House the small motor that turns a robot's tool flange. The motor comes as loose stator and rotor; the housing sits inside the wrist. 200 a year.

Depths run from the front face, where an adapter that holds the front rotor bearing joins it by a 51.97 mm spigot, 3 long:
- Stator: 50 mm outside, core from 13 to 21 mm, windings from 9 to 25.
- Rear rotor bearing: 21 mm outside, 5 wide, from 26.5 mm.
- Brake: 46 mm across, on your rear face, with a 21 mm spigot 1.5 long and three M3 screws on a 38 mm circle.

The wrist has a 58 mm bore, 9 deep, and is 74 mm outside. Six M4 screws on a 65 mm circle clamp adapter and housing to it. Two M3 screws on the same circle hold the drive together before that. The motor's wires leave toward the rear beside the brake. The housing needs an earth terminal. Peak motor torque is 0.5 N m.

The stator, both bearings and the brake need a common axis, so I turn a cup from 6061, which also draws heat from the stator into the wrist.

The flange is 73 mm across and 4 thick. Behind it a 57.97 mm pilot centres the cup in the wrist, and the barrel is 55 mm. The stator is bonded in a 50.05 mm seat and stops on a ledge at 21 mm. The wall there is about 2.5 mm. The windings' room is 47 mm wide and ends at 26.5.

The floor is 7 mm thick because its 21.03 mm hole takes the bearing, 5 mm, and the brake's spigot, 1.5. The rear bearing finds its place in the hole and is then bonded. The floor also has room for the earth screw: a flat 2.5 mm deep is milled on its rim, with an M3 thread.

A 6 mm slot through floor and rim lets the wires out beside the brake. Three M3 holes in the floor hold the brake, and two in the flange take the drive's screws.

CAD program (build123d, mm):

```python
"""Flange motor housing. z is 0 at the front face, and depths behind it are negative."""

import math
from types import SimpleNamespace as Sizes
from build123d import *

SHOULDER_OFFSET, SHOULDER_HEIGHT = 12, 320  # from the waist axis and the mounting face
UPPER_ARM, FOREARM, WRIST = 270, 285, 165  # shoulder to elbow, elbow to wrist centre, wrist centre to flange face
WAIST_RANGE = (-165, 165)
ELBOW_RANGE = (-32, 148)
PITCH = {2.5: 0.45, 3: 0.5, 4: 0.7, 5: 0.8, 6: 1, 8: 1.25, 10: 1.5}
CLEAR = {3: 3.4, 4: 4.5, 5: 5.5, 6: 6.6, 8: 9, 10: 10.5}
POINT = 0.18  # length of a 140 degree drill's point, in diameters
LEAD = 0.5
FIT = 0.03
BOND = 0.05
CUP25 = Sizes(size=25, ratio=100, flange=107, flange_t=10, nose=86, nose_l=36, spigot=67, hub=28, hub_out=6, pcd=96, n=8, m=5, ring=(80, 2),
              output=58, proud=0.5, pilot=20, centre=15, out_pcd=42, out_n=8, out_m=8, out_depth=12, out_ring=(53, 1), bore=10, bore_l=15, end_m=4,
              screw_l=25, out_screw_l=20, rim=7, grams=1390)
CUP20 = Sizes(size=20, ratio=100, flange=93, flange_t=10, nose=72, nose_l=28, spigot=56, hub=26, hub_out=7.5, pcd=82, n=8, m=5, ring=(66, 2),
              output=45, proud=0.5, pilot=14, centre=11, out_pcd=32, out_n=8, out_m=6, out_depth=9, out_ring=(40, 1), bore=10, bore_l=15, end_m=4,
              screw_l=25, out_screw_l=16, rim=7, grams=890)
CUP17 = Sizes(size=17, ratio=100, flange=79, flange_t=8, nose=63, nose_l=29, spigot=48, hub=20, hub_out=8, pcd=71, n=6, m=4, ring=(56, 1.5),
              output=38, proud=0.5, pilot=10, centre=8, out_pcd=27, out_n=6, out_m=5, out_depth=8, out_ring=(34, 1), bore=10, bore_l=15, end_m=4,
              screw_l=20, out_screw_l=12, rim=4.5, grams=620)
CUP14 = Sizes(size=14, ratio=50, flange=73, flange_t=7, nose=56, nose_l=27, spigot=38, hub=18, hub_out=7, pcd=65, n=6, m=4, ring=(53, 1),
              output=32, proud=2, pilot=11, centre=8, out_pcd=23, out_n=6, out_m=4, out_depth=8.5, out_ring=(28.5, 1), bore=8, bore_l=21, end_m=3,
              screw_l=25, out_screw_l=10, rim=5, grams=490)
WAIST = Sizes(size=25, flange=115, flange_t=9, pcd=102, n=12, m=4, body=90, depth=27.5, out_z=21, output=76, out_pcd=57, out_n=12, out_m=4,
              bore=29, shaft=35, in_d=42, in_z=-33.5, in_pcd=35.5, screw_l=25, thread=11, out_screw_l=16, in_screw_l=25, drive_screw_l=20, grams=(980, 420, 200),
              stator=85, stack=13, windings=24, gap_d=63, rotor_bore=51, rim=2.2, torque=1.4, motor_grams=(332, 120),
              can=94, can_flange=6, can_wall=6, can_hole=56, brake=80, brake_pcd=72, brake_grams=(330, 22, 47), tail=29, tail_bore=25, tube=24, tube_wall=1.5, wall=9, lip=0, tails_at=0, earth_at=-12)
ROLL = Sizes(size=17, flange=84, flange_t=7, pcd=74, n=12, m=3, body=64, depth=28.5, out_z=20, output=54, out_pcd=40, out_n=12, out_m=3,
             bore=19, shaft=24, in_d=32, in_z=-35.5, in_pcd=25.5, screw_l=20, thread=12, out_screw_l=12, in_screw_l=20, drive_screw_l=16, grams=(490, 200, 100),
             stator=60, stack=10, windings=19, gap_d=43, rotor_bore=33, rim=1.8, torque=0.5, motor_grams=(138, 54),
             can=68, can_flange=5, can_wall=6, can_hole=36, brake=56, brake_pcd=48, brake_grams=(160, 7, 32), tail=19, tail_bore=15, tube=14, tube_wall=1, wall=6, lip=2.5, tails_at=35, earth_at=18)
FLANGE = Sizes(flange=CUP14.flange, pcd=CUP14.pcd, n=CUP14.n, m=CUP14.m, body=52, depth=3, in_z=-9, drive_screw_l=20,
               stator=50, stack=8, windings=16, gap_d=35, rotor_bore=26, rim=1.5, torque=0.25, motor_grams=(83, 32.5),
               can=58, can_flange=4, can_wall=7, can_hole=21 + FIT, brake=46, brake_pcd=38, brake_grams=(115, 4.5, 19), tail=10, tube=0, tails_at=0, earth_at=-20)
BRAKE_L = 16
ENCODER_L = 9
OUTPUT_PILOT = 2
TAIL_SLOT, TAIL_SLOT_OVER = 6, 2  # a motor's tails leave by a slot in the rim of its housing, and run beside the brake; how far the slot goes past the floor
EARTH_FLAT, EARTH_AHEAD, MOTOR_EARTH_THREAD = (2.5, 6.5), 3, 5.5  # the flat for a motor housing's earth lug, so deep and long; its screw, from the housing's end
DRIVE_SCREWS_AT = (60, 180)
for drive in (WAIST, ROLL, FLANGE):
    drive.rotor_top = drive.in_z - 2
    drive.rotor_end = drive.rotor_top - drive.stack - 4
    drive.stack_end = drive.rotor_end + 2
    drive.winding_end = drive.stack_end - (drive.windings - drive.stack) / 2
    drive.can_floor = drive.winding_end - 1.5
    drive.can_end = drive.can_floor - drive.can_wall
    drive.brake_end = drive.can_end - BRAKE_L
    drive.encoder_end = drive.brake_end - ENCODER_L
    drive.tail_end = drive.brake_end - 4.5
    drive.lead_r = (drive.gap_d + drive.stator - 3) / 4
    drive.rear = drive.stator + 5
    drive.tails_r = drive.stator / 2 - 3.5
    drive.socket_r = (drive.tail + drive.brake + 1) / 4
FRAME60 = dict(side=60, corner=8, flange_t=7, pilot=50, pilot_l=3, pcd=70, m=5, n=4, shaft=14, shaft_l=30, key=5, hub=28, screw_l=12)
FRAME40 = dict(side=40, corner=4, flange_t=5, pilot=30, pilot_l=2.5, pcd=46, m=4, n=4, shaft=8, shaft_l=25, key=3, hub=20, screw_l=10)
MOTOR400 = Sizes(**FRAME60, watts=400, torque=1.27, length=118, grams=1550)
MOTOR200 = Sizes(**FRAME60, watts=200, torque=0.64, length=95, grams=1150)
MOTOR100 = Sizes(**FRAME40, watts=100, torque=0.32, length=99, grams=600)
HTD3 = Sizes(pitch=3, teeth=44, land=0.38, back=0.8, tooth=[(0.35, 1.15), (0.65, 0.94), (0.88, 0.55), (1, 0)], groove=(2, 1.3, 0.3), neck=38)
HTD5 = Sizes(pitch=5, teeth=26, land=0.57, back=1.15, tooth=[(0.45, 2), (1, 1.7), (1.4, 1.1), (1.55, 0)], groove=(3.2, 2.16, 0.45), neck=35)
for mesh in (HTD3, HTD5):
    mesh.pd = mesh.teeth * mesh.pitch / math.pi
    mesh.od = round(mesh.pd - 2 * mesh.land, 2)
    mesh.root = mesh.od / 2 - mesh.groove[1] + mesh.groove[0] / 2
BEARING_W = 5
TEETH_START = 6.5
TEETH_W = 10
GEAR_KEY = (-8, 10)
BIG_STUB = Sizes(bore=50, od=65, width=7, name=6810, flange=92, pcd=80, gauge_r=40, hole=40, grams=52)
SMALL_STUB = Sizes(bore=30, od=42, width=7, name=6806, flange=74, pcd=63, gauge_r=29, hole=23, grams=26)
CHEEK_T = 8
JOINT_GAP = 2
SHOULDER = Sizes(gear=CUP25, stub=BIG_STUB, motor=MOTOR400, side=-1, barrel=40, face=56, web=10, idle_wall=10, stub_at=90,
                 mesh=HTD5, belt_teeth=78, belt_w=9, motor_x=46, motor_way=-1, plate_t=5, plate_m=4, plate_screw_l=12, socket_at=180)
ELBOW = Sizes(gear=CUP20, stub=BIG_STUB, motor=MOTOR200, side=1, barrel=40, face=56, web=8, idle_wall=16, stub_at=-60,
              mesh=HTD3, belt_teeth=127, belt_w=9, motor_x=13, motor_way=-1, plate_t=5, plate_m=4, plate_screw_l=12, socket_at=90)
PITCH_JOINT = Sizes(gear=CUP17, stub=SMALL_STUB, motor=MOTOR100, side=1, barrel=26, face=48, web=6, idle_wall=10, stub_at=0,
                    mesh=HTD3, belt_teeth=108, belt_w=6, motor_x=96, motor_way=0, plate_t=4, plate_m=3, plate_screw_l=10, socket_at=90)
for fork in (SHOULDER, ELBOW, PITCH_JOINT):
    fork.plate_thread = fork.plate_screw_l - fork.plate_t + 0.5
    fork.inner = fork.barrel + JOINT_GAP
    fork.ledge = fork.inner + CHEEK_T
    fork.output = fork.ledge - fork.gear.nose_l
    fork.rear = fork.ledge + fork.gear.flange_t
    fork.hub = fork.rear + fork.gear.hub_out
    fork.belt = fork.hub + TEETH_START + TEETH_W / 2
    fork.centres = (fork.belt_teeth - fork.mesh.teeth) * fork.mesh.pitch / 2
    fork.motor_at = (fork.motor_x, fork.motor_way * math.sqrt(fork.centres**2 - fork.motor_x**2))
SHOULDER.plate, SHOULDER.plate_screws = [(-60, -33), (32, -33), (32, 50), (-60, 50)], [(-51, -23), (-51, 26), (-22, 41), (22, 41)]
ELBOW.plate, ELBOW.plate_screws = [(-28, -32), (28, -32), (43, -6), (43, 8), (30, 60), (-24, 60), (-43, 8), (-43, -6)], [(-37.5, -1), (37.5, -1), (-16, 51), (21, 51)]
PITCH_JOINT.plate, PITCH_JOINT.plate_screws = [(-40, -27), (33.5, -27), (33.5, 27), (-40, 27)], [(-33, -12), (-33, 12), (27.5, -21), (27.5, 21)]
WAIST.stop = Sizes(at=105, turn=WAIST_RANGE, inner=52.5, outer=68.5, dog=7.5, height=18, foot=(11, 5), screw_l=30, groove=8.5, pad=7, pad_t=10)
ELBOW.stop = Sizes(at=ELBOW.stub_at, turn=ELBOW_RANGE, inner=36, outer=48, dog=40, height=22, screws=(41, 13), thread=8, groove=12.5, pad=22, pad_t=12, window=26)
ROLL.stop = Sizes(at=15, inner=34.5, outer=47, dog=9, height=10, foot=(9.5, 3), screw_l=25, pad_radii=(32.5, 42.5), pad_t=7)
RISER_FOOT_T = 10
RISER_TOP_T = 12
POST_L = 80
RISER_H = RISER_FOOT_T + POST_L + RISER_TOP_T
WAIST_SEAT = 120
NOSE_END = 147
ROLL_OUTPUT = NOSE_END + 1 + OUTPUT_PILOT
ROLL_SEAT = ROLL_OUTPUT - ROLL.out_z
FLANGE_WEB = 13.5
FLANGE_CLOCK = 150
FLANGE.hub = CUP14.rim - CUP14.hub_out
FLANGE.bearings = (FLANGE.in_z + 1, FLANGE.can_floor - BEARING_W)
FLANGE.nose, FLANGE.key = FLANGE.hub + CUP14.bore_l - 0.5, FLANGE.hub + GEAR_KEY[1] / 2 + 0.5


def circle_of(pcd, n, start=0, at=(0, 0)):
    """n places, evenly spaced on a circle."""
    return [(at[0] + pcd / 2 * math.cos(a), at[1] + pcd / 2 * math.sin(a)) for a in (math.radians(start + 360 * k / n) for k in range(n))]


def corners_of(across, along, at=(0, 0)):
    return [(at[0] + i * across / 2, at[1] + k * along / 2) for i, k in ((1, 1), (-1, 1), (-1, -1), (1, -1))]


class Round(float):
    """The radius of a square corner of a half section, where a plain number is its chamfer."""


def chamfered(corners):
    """Corners (diameter, z) or (diameter, z, chamfer) of a half section, as points (radius, z)."""
    points, out = [(c[0] / 2, c[1]) for c in corners], []
    for k, (c, p) in enumerate(zip(corners, points)):
        if len(c) == 2:
            out.append(p)
            continue
        for q in (points[k - 1], points[(k + 1) % len(points)]):
            out.append(tuple(a + (b - a) * c[2] / math.dist(p, q) for a, b in zip(p, q)))
    return out


def polygon(points, radius=0):
    with BuildSketch() as sketch:
        with BuildLine():
            Polyline(*points, close=True)
        make_face()
        if radius:
            fillet(sketch.vertices(), radius)
    return sketch.sketch


def turned(corners, side=1):
    """A half section revolved about z; side -1 turns it end for end."""
    rounds = [c for c in corners if isinstance(c[-1], Round)]
    with BuildSketch() as section:
        add(polygon([(r, side * z) for r, z in chamfered([c[:2] if c in rounds else c for c in corners])]))
        for d, z, radius in rounds:
            fillet(section.vertices().sort_by_distance((d / 2, side * z, 0))[0], radius)
    with BuildPart() as body:
        revolve(Plane.XZ * section.sketch, Axis.Z)
    return body.part


def cut_round(corners, places=((0, 0),), side=1, plane=Plane.XY):
    """Cuts a round hollow, given by the corners of its wall from the mouth down, at each place."""
    tool = turned([(0, corners[0][1]), *corners, *([(0, corners[-1][1])] if corners[-1][0] else [])], side)
    add([plane.location * Pos(*place) * tool for place in places], mode=Mode.SUBTRACT)


def drill_depth(m, depth):
    return depth + 2 * PITCH[m]


def drilled(places, d, top, bottom, side=1, plane=Plane.XY):
    cut_round([(d, top), (d, bottom)], places, side, plane)


def tapped(places, m, top, depth, side=1, plane=Plane.XY):
    core, end = m - PITCH[m], top - drill_depth(m, depth)
    cut_round([(m, top), (m, top - depth), (core, top - depth), (core, end), (0, end - POINT * core)], places, side, plane)


def faced(height, side=1, plane=Plane.XY, region=None):
    """Takes off what stands above a height, everywhere or within a region."""
    extrude(plane.offset(side * height) * (region or polygon(corners_of(900, 900))), 40, dir=side * plane.z_dir, mode=Mode.SUBTRACT)


def window(x0, x1, y0, y1, radius=6):
    return polygon([(x0, y0), (x1, y0), (x1, y1), (x0, y1)], radius)


def drive_screws(drive, turn=0):
    return [circle_of(drive.pcd, 1, angle + 180 / drive.n - turn)[0] for angle in DRIVE_SCREWS_AT]


NOSE_FACE = Plane((-NOSE_END, 0, 0), x_dir=(0, 1, 0), z_dir=(-1, 0, 0))


def motor_housing_section(drive):
    pilot, rear, step, seat = drive.can - FIT, drive.rear, -drive.depth - 4, drive.stator + BOND
    return [(drive.body, 0, 0.3), (drive.flange, 0, LEAD), (drive.flange, -drive.can_flange, LEAD), (pilot, -drive.can_flange), (pilot, step, LEAD), (rear, step), (rear, drive.can_end, LEAD),
            (drive.can_hole, drive.can_end, 0.3), (drive.can_hole, drive.can_floor), (drive.stator - 3, drive.can_floor), (drive.stator - 3, drive.stack_end), (seat, drive.stack_end),
            (seat, -drive.depth - 0.5, LEAD), (drive.body, -drive.depth - 0.5)]


def brake_screws(drive):
    return circle_of(drive.brake_pcd, 3, 60)


def tail_slot(drive):
    """The middle of the slot for the motor's tails, from outside the rim."""
    return [circle_of(2 * radius, 1, drive.tails_at)[0] for radius in (drive.rear / 2 + TAIL_SLOT, drive.tails_r)]


def earth_face(drive):
    """The flat for the earth lug, about its screw; x points to the rear."""
    out = Vector(*circle_of(2, 1, drive.earth_at)[0])
    return Plane(out * (drive.rear / 2 - EARTH_FLAT[0]) + Vector(0, 0, drive.can_end + EARTH_AHEAD), x_dir=(0, 0, -1), z_dir=out)


FLIP = Rot(180, 0, 0)
BASE = Pos(Z=RISER_H)
SHOULDER.link = Pos(-SHOULDER_OFFSET, 0, RISER_H + SHOULDER_HEIGHT) * Rot(90, 0, 0)
ELBOW.link = SHOULDER.link * Pos(Y=UPPER_ARM)
PITCH_JOINT.link = ELBOW.link * Pos(X=-FOREARM)
WAIST.at = BASE * Pos(Z=WAIST_SEAT)
ROLL.at = ELBOW.link * NOSE_FACE.location * Pos(Z=ROLL_SEAT - NOSE_END)
TOOL = Pos(-SHOULDER_OFFSET - FOREARM, 0, RISER_H + SHOULDER_HEIGHT + UPPER_ARM - WRIST)  # the flange's face
FLANGE_GEAR = TOOL * Pos(Z=FLANGE_WEB)
ADAPTER_AT = FLANGE_GEAR * Pos(Z=CUP14.nose_l + CUP14.flange_t)
FLANGE.at = ADAPTER_AT * Pos(Z=CUP14.rim) * Rot(0, 0, FLANGE_CLOCK) * FLIP
WAIST.heads, ROLL.heads, FLANGE.heads = WAIST.flange_t, ROLL.flange_t, CUP14.rim + CUP14.flange_t
drive = FLANGE

with BuildPart() as housing:
    add(turned(motor_housing_section(drive)))
    drilled(circle_of(drive.pcd, drive.n), CLEAR[drive.m], 0, -drive.can_flange)
    drilled(drive_screws(drive), 3, 0, -drive.can_flange)
    drilled(brake_screws(drive), 3, drive.can_floor, drive.can_end)
    outside, inside = map(Vector, tail_slot(drive))
    with BuildSketch(Plane.XY.offset(drive.can_end)):
        SlotCenterPoint((outside + inside) / 2, inside, TAIL_SLOT)
    extrude(amount=drive.can_wall + TAIL_SLOT_OVER, mode=Mode.SUBTRACT)
    faced(0, plane=earth_face(drive), region=window(EARTH_AHEAD - EARTH_FLAT[1], EARTH_FLAT[1], -drive.rear / 2, drive.rear / 2, 0))
    tapped([(0, 0)], 3, 0, MOTOR_EARTH_THREAD, plane=earth_face(drive))

result = housing.part
```
